This body seats and centres a punch press die (125.4 x 30.2 mm, slugs to 90 mm), which slides in from the front. Origin: die axis, underside; y points back.

- Die seat: z=38. Key pin: 5 x 20 mm, at the back, z=48, 5 mm proud.
- Base below: 91/132 mm ring. On a 112 mm circle, M8 screws at 45° and 225° enter 10.5 mm; 8 mm dowels at 135° and 315° enter 10 mm.
- Loose jaw in front: 160 mm outside, top z=63, rim sloping 25° from 130 mm. It slides along y on z=38. Clamped, its ends are at y=-15; it can go 1.5 mm further. Its 10 mm pins (x=±69, z=47) reach y=-1 and may lift 0.03 mm. Its 24 mm lug (z=30, 22 mm at z=38, back at radius 66.5) holds an M8 screw reaching y=-51.5.

Loads: 300 kN down, 30 kN backwards, 16 kN screw pull. Oil mist. 300 yearly.

Repeated 300 kN blows and a ground seat call for 42CrMo4 at 40 HRC, turned from heavy tube, milled, hardened, ground and blackened. A 91 mm bore passes the slugs and leaves 53 MPa on the seat.

The 125.43 mm pocket gives the die 0.03 mm of clearance. A groove at its foot lets the grinding wheel run out. The front is cut down to the seat, which becomes the jaw's ledge, and the collar flares by 6° so that the die slides in.

The collar ends at y=-13.5, which leaves the jaw its 1.5 mm. The pin sockets are 10.5 mm wide and set low, so their roofs stop the pins after 0.03 mm.

The lug's recess is 26 mm wide, with its floor at y=-63.5. At the ledge that circle is only 20.5 mm wide and the lug's neck 22 mm, so the mouth is widened to 24 mm. The screw has 12 mm of thread. The key pin's hole is open at the back, to drive a sheared pin out.

The model, in FreeCAD:

```python
"""Body."""

import FreeCAD as App
import Part
from FreeCAD import Vector
from math import cos, radians, sin, tan

OUTER_D = 160
BORE_D = 91  # passes the slug of an 88.9 mm punch, with its die clearance
SPIGOT_D = 132
SPIGOT_H = 15
SEAT_Z = 38
HEIGHT = 63
POCKET_D = 125.43  # thick turret die D, 125.4 x 30.2
LAND_D = 130  # the flat top of the rim ends here
RIM_SLOPE = 25
RIM_R = 3
EDGE = 0.5  # chamfer on turned edges
ROOT_R = 1
RELIEF_D = 126.4  # run-out for the grinding wheel
RELIEF_W = 1.7
SPLIT_Y = -13.5  # end faces of the fixed collar
FLARE = 6  # the collar opens toward its ends, so that a die slides in
THREAD_D = 8
CORE_D = 6.8
SCREW_Z = 30
LUG_D = 24
RECESS_D = 26
MOUTH_R = 4  # the recess is widened at the ledge to pass the lug's neck
RECESS_Y = -63.5  # its floor stays clear of the lug when the gaps are shut
PRESS = 0.01  # ground holes are this much under size; m6 adds 0.004 to 0.015
SLIP = 0.03  # the body's dowel holes are ground this much over size
KEY_D = 5
KEY_Z = 48
GUIDE_D = 10
GUIDE_X = 69
GUIDE_Z = 47
SOCKET_D = 10.5  # sideways the jaw floats 0.1 each way, and centres itself on the die
JAW_LIFT = 0.03  # the sockets lie low: their ground roofs are this far over the pins, and hold the jaw's ends down
SOCKET_DEPTH = 15
DOWEL_D = 8
DOWEL_DEPTH = 12
MOUNT_CIRCLE_D = 112
MOUNT_ANGLE = 45
MOUNT_DEPTH = 16
CORE_DEPTH = 20
OUTER_R, POCKET_R = OUTER_D / 2, POCKET_D / 2
RIM_Z = HEIGHT - (OUTER_D - LAND_D) / 2 * tan(radians(RIM_SLOPE))
FLARE_START = (POCKET_R * cos(radians(FLARE)), POCKET_R * sin(radians(FLARE)))
FLARE_END = (FLARE_START[0] + (FLARE_START[1] - SPLIT_Y) * tan(radians(FLARE)), SPLIT_Y)
GUIDES = [(x, GUIDE_Z) for x in (-GUIDE_X, GUIDE_X)]
SOCKETS = [(x, z + JAW_LIFT - (SOCKET_D - GUIDE_D) / 2) for x, z in GUIDES]
RIM = [(OUTER_R, RIM_Z), (LAND_D / 2, HEIGHT), (POCKET_R, HEIGHT)]


def on_mount_circle(angle):
    """The point of the mounting circle at this angle, and the one across from it."""
    point = Vector(cos(radians(angle)), sin(radians(angle)), 0) * (MOUNT_CIRCLE_D / 2)
    return [point, point * -1]


MOUNT_SCREWS = on_mount_circle(MOUNT_ANGLE)
DOWELS = on_mount_circle(-MOUNT_ANGLE)
FRONT = Vector(0, -1, 0)  # the clamp screw's side
BACK = Vector(0, 1, 0)


def corners(shape, *points):
    """The turned shape's circular edges through these points (radius, z) of its section."""
    return [
        e for e in shape.Edges
        if isinstance(e.Curve, Part.Circle)
        and any(abs(e.Curve.Radius - r) < 1e-4 and abs(e.Curve.Center.z - z) < 1e-4 for r, z in points)
    ]


foot = [(BORE_D / 2, SEAT_Z), (BORE_D / 2, 0), (SPIGOT_D / 2, 0)]
root, shoulder = (SPIGOT_D / 2, SPIGOT_H), (OUTER_R, SPIGOT_H)
relief = [(POCKET_R, SEAT_Z + RELIEF_W), (RELIEF_D / 2, SEAT_Z + RELIEF_W), (RELIEF_D / 2, SEAT_Z)]
section = [Vector(x, 0, z) for x, z in [*foot, root, shoulder, *RIM, *relief, foot[0]]]
body = Part.Face(Part.makePolygon(section)).revolve(Vector(0, 0, 0), Vector(0, 0, 1), 360)
body = body.makeChamfer(EDGE, corners(body, *foot, shoulder, RIM[-1]))
body = body.makeFillet(ROOT_R, corners(body, root))
body = body.makeFillet(RIM_R, corners(body, RIM[0]))

# The front of the collar is cut away down to the seat, which becomes the jaw's ledge.
right = [(OUTER_D, -OUTER_D), (OUTER_D, SPLIT_Y), FLARE_END, FLARE_START]
left = [(-x, y) for x, y in reversed(right)]
outline = [Vector(x, y, SEAT_Z) for x, y in right + left + right[:1]]
front = Part.Face(Part.makePolygon(outline)).extrude(Vector(0, 0, HEIGHT))
body = body.cut(front).removeSplitter()

# Recess for the jaw's lug
body = body.cut(Part.makeCylinder(RECESS_D / 2, OUTER_R, Vector(0, RECESS_Y, SCREW_Z), FRONT))
for x in (MOUTH_R - LUG_D / 2, LUG_D / 2 - MOUTH_R):
    body = body.cut(Part.makeCylinder(MOUTH_R, OUTER_R, Vector(x, RECESS_Y, SEAT_Z), FRONT))

# The clamp thread runs through into the slug bore
body = body.cut(Part.makeCylinder(THREAD_D / 2, OUTER_D, Vector(0, 0, SCREW_Z), FRONT))

# Sockets for the guide pins; they break through the flared walls.
for x, z in SOCKETS:
    body = body.cut(Part.makeCylinder(SOCKET_D / 2, SOCKET_DEPTH, Vector(x, SPLIT_Y, z), BACK))

# The key pin's hole is open at the back, to drive a sheared pin out
body = body.cut(Part.makeCylinder((KEY_D - PRESS) / 2, OUTER_D, Vector(0, 0, KEY_Z), BACK))

# Tapped holes and dowel holes for the base flange
for point in MOUNT_SCREWS:
    body = body.cut(Part.makeCylinder(THREAD_D / 2, MOUNT_DEPTH, point))
    body = body.cut(Part.makeCylinder(CORE_D / 2, CORE_DEPTH, point))
for point in DOWELS:
    body = body.cut(Part.makeCylinder((DOWEL_D + SLIP) / 2, DOWEL_DEPTH, point))

result = body.removeSplitter()
Part.show(result)
```
